In a small flying toy, this wheel takes the drive from a motor's pinion and passes it to the propeller above. Heights are from its lower face.

- Pinion: acetal, 9 teeth, module 0.4, 20°, profile shift +0.4, tip diameter 4.72 mm; covers z -0.3 to 2.5
- Centre distance 7.6 mm, which may grow by 0.16 mm
- Spindle 2 mm; flanged bush with 3 x 1.6 mm body enters from below
- Propeller hub, 7 mm across, rests at z 2.2 and has 3 mm of depth for a drive feature
- 2.4 mN m in hover and 5.8 at worst, at 11,000 rpm against the pinion's carrier
- Nothing below z -0.5
- Open to dust, a trace of grease, no upkeep
- 200,000 a year

A centre distance of 7.6 mm at module 0.4 means 38 teeth together, so this gear has 29. Its profile shift is -0.4 to match the pinion, and an addendum of 1.1 modules lengthens the teeth. The contact ratio is 1.39 and stays above 1.1 if the centres open by 0.16 mm. The teeth are thinned by 0.1 mm for backlash.

PA6 is chosen because the pinion is acetal, and unlike plastics wear each other less when grease is scarce. The gear is injection moulded, which forms the teeth and the drive in one shot.

The drive is a spigot, 4.8 mm round with flats 4 mm apart, rising 2.8 mm into the hub. Flats carry 5.8 mN m without relying on friction. The bush is pressed into a 2.95 mm seat from below, and above it the bore is 2.4 mm, clear of the spindle.

CAD program (build123d, mm):

```python
"""Gear."""

from functools import cache
from math import acos, cos, degrees, pi, radians, sin, tan
from build123d import *

BUSH_PRESS = 0.05  # a bush bears on its whole bore, and is shut in between its flange's seat and a washer
BUSH_D = 3
BUSH_L = 1.6
MODULE = 0.4
GEAR_TEETH = 29
SHIFT = 0.4
BACKLASH = 0.1
GEAR_W = 2.2
SPIGOT_D, SPIGOT_FLATS, SPIGOT_H, FREE_BORE = 4.8, 4, 2.8, 2.4
GEAR_ADDENDUM = 1.1
DEDENDUM = 1.4
UP = (Align.CENTER, Align.CENTER, Align.MIN)


def polar(r, angle, z=0):
    return Vector(r * cos(radians(angle)), r * sin(radians(angle)), z)


def profile(*points):
    """A closed outline of (r, z) corners, to be revolved about z."""
    return Face(Wire.make_polygon([(r, 0, z) for r, z in points]))


def press_seat(d, depth, lead_in):
    """The room of a round seat with its lead-in, entered at z = 0."""
    return Solid.revolve(profile((0, 0), (d / 2 + lead_in, 0), (d / 2, lead_in), (d / 2, depth), (0, depth)), 360, Axis.Z)


def bush_seat(depth=BUSH_L + 0.1):
    return press_seat(BUSH_D - BUSH_PRESS, depth, 0.2)


def double_d(less=0):
    """The section by which the gear drives the propeller."""
    with BuildSketch() as section:
        Circle((SPIGOT_D - less) / 2)
        Rectangle(SPIGOT_D + 1, SPIGOT_FLATS - less, mode=Mode.INTERSECT)
    return section.sketch


def teeth(count, shift, addendum, thinned):
    """Involute teeth of 20 degrees, the first on +x."""
    pitch_r, angle = MODULE * count / 2, radians(20)
    base, root, tip = pitch_r * cos(angle), pitch_r - MODULE * (DEDENDUM - shift), pitch_r + MODULE * (addendum + shift)
    involute = lambda a: tan(a) - a
    thick = MODULE * (pi / 2 + 2 * shift * tan(angle)) - thinned
    half = lambda r: degrees(thick / 2 / pitch_r + involute(angle) - involute(acos(min(base / r, 1))))
    start, step = max(base, root), 360 / count
    radii = [start, start + 0.4 * (tip - start), tip]
    with BuildSketch() as wheel:
        with BuildLine():
            for k in range(count):
                for side in (-1, 1):
                    ThreePointArc(*[polar(r, k * step + side * half(r)) for r in radii])
                    if start > root:
                        Line(*[polar(r, k * step + side * half(start)) for r in (root, start)])
                ThreePointArc(*[polar(tip, k * step + side * half(tip)) for side in (-1, 0, 1)])
                ThreePointArc(*[polar(root, k * step + a) for a in (half(start), step / 2, step - half(start))])
        make_face()
    return wheel.sketch


@cache
def make_gear():
    """Its flatted spigot is pressed into the propeller's hub."""
    with BuildPart() as gear:
        extrude(teeth(GEAR_TEETH, -SHIFT, GEAR_ADDENDUM, BACKLASH), GEAR_W, dir=(0, 0, 1))
        extrude(double_d(), GEAR_W + SPIGOT_H, dir=(0, 0, 1))
        chamfer(gear.edges().group_by(Axis.Z)[-1], 0.2)
        Cylinder(FREE_BORE / 2, GEAR_W + SPIGOT_H, align=UP, mode=Mode.SUBTRACT)
        add(bush_seat(), mode=Mode.SUBTRACT)
    return gear.part


result = make_gear()
```
